Inside a robot's shoulder, a motor drive board must lose its heat to the cast housing. This part lies behind the board and carries it.

Datum: joint axis; angles and x, y in the board's plane.
- Two power stages press on the part through 6 mm thermal pads, centred at (±19, 16.5).
- Board: 87 mm across, 6 mm in front, on M3 spacers at radius 39 mm, at 0°, 90° and 270°.
- Housing lugs: 18 mm wide, with flat spot faces 20 mm across and M4 threads, at radius 44 mm, 115° and 245°.
- One M3 post comes from behind at radius 39 mm, 0°; the stud of the spacer there must pass through into it.
- Six cables come from the axis behind the part, side by side and 19 mm wide. They head outward at −20°, from 14.5 mm on the −y side of that line to 4.5 mm on the other, then rise to the board. They must be tied down first.
- It enters through an opening 105 mm along x and 106 mm along y.
- 50 a year.

Heat has to travel sideways from the pads to the two lugs, so the part is a flat aluminium plate, 3 mm thick. Laser-cut 5052 conducts about 138 W/mK and needs only deburring and tapping afterwards. The deburring matters: cables lie against the plate's edge, and a burr would hold the ears off the lugs.

The plate is 85 mm across, with two ears 19 mm wide that lie on the lugs. The farther power stage is about 44 mm from its nearest ear. Taken as a strip 40 mm wide, that path costs 0.044 / (138 × 0.040 × 0.003) = 2.7 K per watt.

With its ears the plate is 99 mm along y, so it passes the opening.

From 25 mm out along the cables' heading, the plate is cut away to its rim on the cables' side. They can rise there without being threaded through a hole. Just before the cut, two 3.5 mm holes take a cable tie round the bundle.

The hole at 0° is 3.4 mm, for the spacer's stud to pass. Those at 90° and 270° are tapped M3 for the spacers.

CAD program (build123d, mm):

```python
"""Shoulder heat plate. It is drawn flat: the joint axis is z here, though x in the housing's own frame. z = 0 is the plate's back, and the board lies toward +z."""

from dataclasses import dataclass
from math import cos, radians, sin
from build123d import *

CLEAR = {2.5: 2.9, 3: 3.4, 4: 4.5, 5: 5.5, 6: 6.6, 8: 9}
PLATE_TOP = 6
BEARING_TOP = 3
WAVE_FLOOR = 10
CUP_WALL, WAVE_SPRING, BEARING_LIP, PILOT_DEPTH, SEAM = 6, 0.6, 2.4, 3, 0.5
POST_ANGLES = (0, 90, 270)
LUG_ANGLES = (60, 180, 300)
CODE_RING = 4.5
READ_GAP = 0.5
CARRIER = 5
GLIDE, BAND_SQUEEZE, BAND_STRETCH = 1, 0.8, 1


@dataclass(frozen=True)
class Size:
    """One of the three joint sizes, each with its own size of strain-wave gear."""
    name: str
    gear: int
    barrel: float
    band: float
    case_d: float
    case_pcd: float
    case_screws: tuple  # count, thread, length
    ring_h: float
    wave: tuple  # wave generator: diameter, height
    out_z: float
    out_d: float
    out_pcd: float
    out_screws: tuple
    web: float
    cup_d: float
    stator: tuple  # outside, bore, stack, end winding
    bearing: tuple  # number, bore, outside, width
    seal_d: float
    inner_seal: tuple  # bore, outside, width
    tube: tuple  # outside, bore
    tube_bearing: tuple  # number, bore, outside
    liner: float  # its wall
    brake: tuple  # diameter, length, diameter of the disc
    leads: tuple  # the hole for the motor's leads: diameter, angle
    tie_screw: float  # lengths
    brake_screw: float
    board_d: float
    plugs: tuple  # on the board, for the barrel's joint: motor, feedback, power, bus; those for the neck's mirror them
    leg_pitch: float  # of a bridge's three legs
    pad: tuple  # the thermal pad's reach to each side of the motor plug
    ear: float  # the spot face under each ear of the heat plate

    ring_top = property(lambda s: PLATE_TOP + s.ring_h)
    front = property(lambda s: BEARING_TOP - s.bearing[3])
    stack_top = property(lambda s: s.front - 2.5)
    stack_end = property(lambda s: s.stack_top - s.stator[2])
    cup_floor = property(lambda s: s.stack_end - s.stator[3] - 0.5)
    cup_end = property(lambda s: s.cup_floor - CUP_WALL)
    hub_end = property(lambda s: s.cup_floor - s.bearing[3] - WAVE_SPRING - BEARING_LIP)
    hub_d = property(lambda s: s.bearing[2] + 5)
    brake_end = property(lambda s: s.cup_end - s.brake[1])
    code_top = property(lambda s: s.brake_end - 0.5)
    shaft_end = property(lambda s: s.code_top - CODE_RING)
    carrier_top = property(lambda s: s.shaft_end - READ_GAP)
    carrier_end = property(lambda s: s.carrier_top - CARRIER)
    tube_end = property(lambda s: s.carrier_end - READ_GAP - CODE_RING)
    wave_top = property(lambda s: WAVE_FLOOR + s.wave[1])
    seal_roof = property(lambda s: s.wave_top + 1 + s.inner_seal[2])
    carrier_r = property(lambda s: s.post_r - 4)
    head_r = property(lambda s: s.hub_d / 2 - 1)
    post_r = property(lambda s: s.stator[0] / 2 - 3.5)
    tie_angle = property(lambda s: 180 / s.case_screws[0])
    dowel_angle = property(lambda s: 180 / s.out_screws[0])
    rim = property(lambda s: 3 * s.case_screws[1] + 2)
    case_thread = property(lambda s: 2.5 * s.case_screws[1])
    web_top = property(lambda s: s.out_z + s.web)
    pocket_floor = property(lambda s: s.out_z - PILOT_DEPTH)
    cable_bore = property(lambda s: s.tube[0] + 8)
    case_holes = property(lambda s: circle_of(s.case_pcd, s.case_screws[0]))
    tie_holes = property(lambda s: circle_of(s.case_pcd, 2, s.tie_angle))
    key_hole = property(lambda s: polar(s.case_pcd / 2, 3 * s.tie_angle))
    out_holes = property(lambda s: circle_of(s.out_pcd, s.out_screws[0]))
    dowel_hole = property(lambda s: polar(s.out_pcd / 2, s.dowel_angle))
    posts = property(lambda s: [polar(s.post_r, angle) for angle in POST_ANGLES])
    lugs = property(lambda s: [polar(s.post_r, angle) for angle in LUG_ANGLES])
    lead_hole = property(lambda s: polar(s.post_r - 0.5, s.leads[1]))
    band_bore = property(lambda s: s.case_d - BAND_STRETCH)
    band_h = property(lambda s: s.band + SEAM - GLIDE + BAND_SQUEEZE)
    ear_r = property(lambda s: s.post_r + 5)
    ears = property(lambda s: [polar(s.ear_r, angle) for angle in EAR_ANGLES])

    @property
    def sockets(self):
        """Where the plugs sit on the drive board, all on the face toward the cap; x points away from the neck."""
        return {f"{end} {name}": (side * x, y) for end, side in (("side", 1), ("neck", -1)) for name, (x, y) in zip(("motor", "feedback", "power", "bus"), self.plugs)}


LARGE = Size("Large", 25, 115, 16, 110, 102, (12, 4, 30), 16, (61, 14), 36, 85, 68, (12, 4, 16), 9, 94, (85, 52, 20, 6), (6805, 25, 37, 7), 32, (22, 28, 4), (18, 15), (6703, 17, 23), 1, (70, 14, 66), (5, 330), 20, 30,
             87, ((19, 19), (33, -12), (12, -17), (13, -32)), 6.5, (16, 11), 20)


@dataclass(frozen=True)
class Housing:
    """A two-joint housing. Its barrel lies along x, with the link at -x and the cap at +x; its neck points to -z."""
    name: str
    size: Size
    side: float  # centre to the barrel's joint face
    neck: float  # centre to the neck's end
    seat: float  # centre to the seat of the neck's cartridge
    swell: float  # the barrel's largest radius
    back: float  # centre to the back of the cap
    corner: float  # radius of the cap's back edge
    seam: float  # where the cap's seam crosses the barrel's axis
    opening: tuple  # length, width and offset of the opening under the cap
    post: float  # standoffs: cup to heat plate
    stud: float  # board to cap
    wall: float
    trunks: tuple  # diameters of the barrel's cables, then of the neck's, as they lie side by side on the heat plate's back

    plate_x = property(lambda h: -h.side - h.size.cup_end + h.post)
    board_x = property(lambda h: h.plate_x + HEAT_PLATE + SPACER)
    cap_x = property(lambda h: h.board_x + BOARD + h.stud)
    tie_at = property(lambda h: (h.plate_x + h.side + h.size.tube_end, -sum(h.trunks[3:]) / 2))  # along and across the trunks, where the barrel's end their one bend


BASE_TRUNK = (4, 3, 3)
UPPER_TRUNK = (4, 2.5, 2.5)
TRUNK_HEADING = -20  # on a heat plate
SHOULDER = Housing("Shoulder", LARGE, 70, 128, 128, 63, 85, 22, 29, (126, 106, 0), 50, 30, 8, UPPER_TRUNK + BASE_TRUNK)
BOARD, SPACER, HEAT_PLATE = 1.6, 6, 3
EAR_ANGLES = (115, 245)
TIE_T = 1
TIE_HOLE = 3.5


def polar(r, angle):
    return r * cos(radians(angle)), r * sin(radians(angle))


def circle_of(d, count, start=0):
    return [polar(d / 2, start + k * 360 / count) for k in range(count)]


def tie_holes(place, width):
    return [(place[0], place[1] + side * (width + TIE_T) / 2) for side in (1, -1)]


def heat_plate_outline(h):
    """Its ears lead the drives' heat into the housing; the trunks are tied to its back and leave by its notch"""
    s, (x, y) = h.size, h.tie_at
    with BuildSketch() as sketch:
        Circle(s.board_d / 2 - 1)
        with Locations([Rot(0, 0, angle) * Pos(s.ear_r / 2, 0) for angle in EAR_ANGLES]):
            SlotCenterToCenter(s.ear_r, s.ear - 1)
        with Locations(Rot(0, 0, TRUNK_HEADING)):
            with Locations((x + 4.5, y + sum(h.trunks) / 2)):
                RectangleRounded(s.board_d, s.board_d, 3, align=(Align.MIN, Align.MAX), mode=Mode.SUBTRACT)
            with Locations(tie_holes(h.tie_at, sum(h.trunks))):
                Circle(TIE_HOLE / 2, mode=Mode.SUBTRACT)
        for places, d in ((s.ears, CLEAR[4]), (s.posts[:1], CLEAR[3])):
            with Locations(places):
                Circle(d / 2, mode=Mode.SUBTRACT)
    return sketch.sketch


h = SHOULDER

with BuildPart() as plate:
    extrude(heat_plate_outline(h), HEAT_PLATE)
    with Locations(h.size.posts[1:]):
        Hole(3 / 2)

result = plate.part
```
